- Slides on the cross beam of a vacuum lifter and carries one upright with its suction pads, so that pads can be moved to suit the pane.
- Beam: square tube, 44.45 mm, corners R9.5, zinc plated. It has locating holes of 6.6 mm in its underside. Its axis is the datum.
- Upright: 38.1 mm square steel tube, welded across the sleeve's front. Its pads sit up to 310 mm from the axis.
- Neighbours: a fitting on the beam begins 61 mm from the sleeve's centre.
- Load: 60 kg of glass, held 143 mm ahead of the axis. The beam may be level or upright.
- Must slide by hand and lock in place.
- Rain. 900 a year.

A square tube that just fits over the beam needs no machining to guide it, so the sleeve is sawn from 50.8 mm hollow section with a 2.8 mm wall, bought with its inside weld bead removed, since the bead can stand higher than the play. Inside it measures 45.2 mm, which gives 0.75 mm of play in all: enough for zinc on both faces and a hand push.

Length controls how far the pads can lean along the beam. At 110 mm the play allows 0.75/110, or about 2 mm at a pad 310 mm away. It also leaves 6 mm to the nearest fitting.

Length does not help against rocking round the beam. The beam's R9.5 corners leave flats only 25.4 mm wide, so there the play allows 0.75/25.4, or 1.7° each way: about 9 mm at the same pad. Expect the pane to nod by that much as its weight comes on.

With the beam upright, 590 N at 143 mm tries to tip the sleeve. The couple over its length is about 84 N m / 0.11 m = 770 N, light work for these walls.

With the beam level, the same 84 N m twists the sleeve round the beam. It bears on the edges of four flats, each 12.7 mm off centre: 84 / (4 x 0.0127) = 1650 N each, or 15 N per mm of length. Even if each wall is taken as simply supported over 48 mm, that bends it to about 100 MPa, against a yield of 355 MPa.

One 6.6 mm hole underneath takes the locating screw, M6 x 16, which turns in a nut welded outside and enters the beam's hole. A plain screw would catch the twist before the flats do: at full rock the beam's underside shifts 22.2 x 0.75/25.4 = 0.66 mm past it, and it has only 0.3 mm to spare in the hole. It would then take 84 / (0.0222 + 0.0127) = 2400 N, and could bend and jam in its nut. So its last 8 mm must be turned down to 4 mm, which leaves 1.3 mm each side. S355 welds readily to the upright; both are zinc plated together afterwards.

CAD program (OpenSCAD, mm):

```openscad
// Cross sleeve, centred on the beam's axis, which is z; y is up, and the upright is welded on at -x.

$fn = 96;

CLEAR_6 = 6.6;
SLEEVE_WALL = 2.8;
CROSS_SLEEVE = 50.8;
SLEEVE_LENGTH = 110;
eps = 0.01;

half = SLEEVE_LENGTH / 2;

module rounded_rectangle(w, h, r) {
    offset(r = r)
        square([w - 2 * r, h - 2 * r], center = true);
}

// Sawn hollow section along z.
module box_tube(w, h, wall, z0, z1) {
    translate([0, 0, z0])
        difference() {
            linear_extrude(z1 - z0)
                rounded_rectangle(w, h, 1.5 * wall);
            translate([0, 0, -eps])
                linear_extrude(z1 - z0 + 2 * eps)
                    rounded_rectangle(w - 2 * wall, h - 2 * wall, 0.5 * wall);
        }
}

difference() {
    box_tube(CROSS_SLEEVE, CROSS_SLEEVE, SLEEVE_WALL, -half, half);
    rotate([90, 0, 0])
        cylinder(h = CROSS_SLEEVE, d = CLEAR_6);
}
```
